A press head hangs on two vertical rods that slide through a fixed steel deck. Each rod needs one of these guides, which makes 4,000 a year.

The deck is 3 mm thick, with 17 mm reamed holes 84 mm apart. The rods are 9.85 mm stainless steel and move 28 mm. Measured from the deck's underside, a rod's upper end is 23 mm above it at the bottom of the stroke, and the guide should hold the rod over its full length even there. At the top of the stroke the head comes within 11 mm of the underside.

The crank pushes each rod sideways with up to 30 N, about 20 mm below the deck. The head is aluminium and may run 60 °C warmer than the deck. Nobody will oil the guides regularly.

Side load below the deck tilts the rod, so the guide needs length. It is 25 mm long: a 3 mm collar under the deck and 22 mm above the underside, 1 mm less than the rod's lowest end.

Phosphor bronze tolerates poor lubrication against stainless steel. The bore is 10 mm, giving 0.15 mm of play. The warm head spreads the rods by 84 × 60 × 0.000023 = 0.12 mm, which this play absorbs only if the two bushes don't stand too close together.

A 16.92 mm pilot locates the bush in its 17 mm hole. It is 2.5 mm long, shorter than the deck is thick, so that the nut clamps the deck and not the pilot. Above it come a 3 mm relief and an M16 × 1.5 thread.

The pilots' own play lets the two bushes stand up to 0.08 mm closer together than their holes. With the warm head that makes 0.08 + 0.12 = 0.20 mm, more than the 0.15 mm of play, and the rods would bind. So both bushes must be pushed outwards, away from each other, while their nuts are tightened. The cold rods then have 0.08 mm to take up, and the warm ones 0.04 mm.

The collar is the 22 mm hexagon bar itself, so a spanner holds it, and only the rest is turned.

The model, in CadQuery:

```python
"""Guide bush, collar down: z = 0 is the collar's lower face, 3 mm below the deck's underside."""

import math

import cadquery as cq

RELIEF = 3
BUSH_BORE, BUSH_L, BUSH_FLATS, BUSH_COLLAR, BUSH_THREAD, BUSH_SEAT = 10, 25, 22, 3, 16, 17
BUSH_PILOT_D, BUSH_PILOT = BUSH_SEAT - 0.08, 2.5


def turned(*points):
    """Revolves an outline of (radius, z) about the z axis."""
    return cq.Workplane("XZ").polyline(points).close().revolve(360, (0, 0, 0), (0, 1, 0))


r, pilot, neck = BUSH_THREAD / 2, BUSH_PILOT_D / 2, BUSH_COLLAR + BUSH_PILOT
result = (
    cq.Workplane("XY")
    .polygon(6, BUSH_FLATS / math.cos(math.pi / 6))
    .extrude(BUSH_COLLAR)
    .union(
        turned((0, 0), (pilot, 0), (pilot, neck), (r - 1, neck), (r - 1, neck + RELIEF), (r, neck + RELIEF),
               (r, BUSH_L - 1), (r - 1, BUSH_L), (0, BUSH_L))
    )
    .faces(">Z")
    .workplane(origin=(0, 0, BUSH_L))
    .hole(BUSH_BORE)
)
```
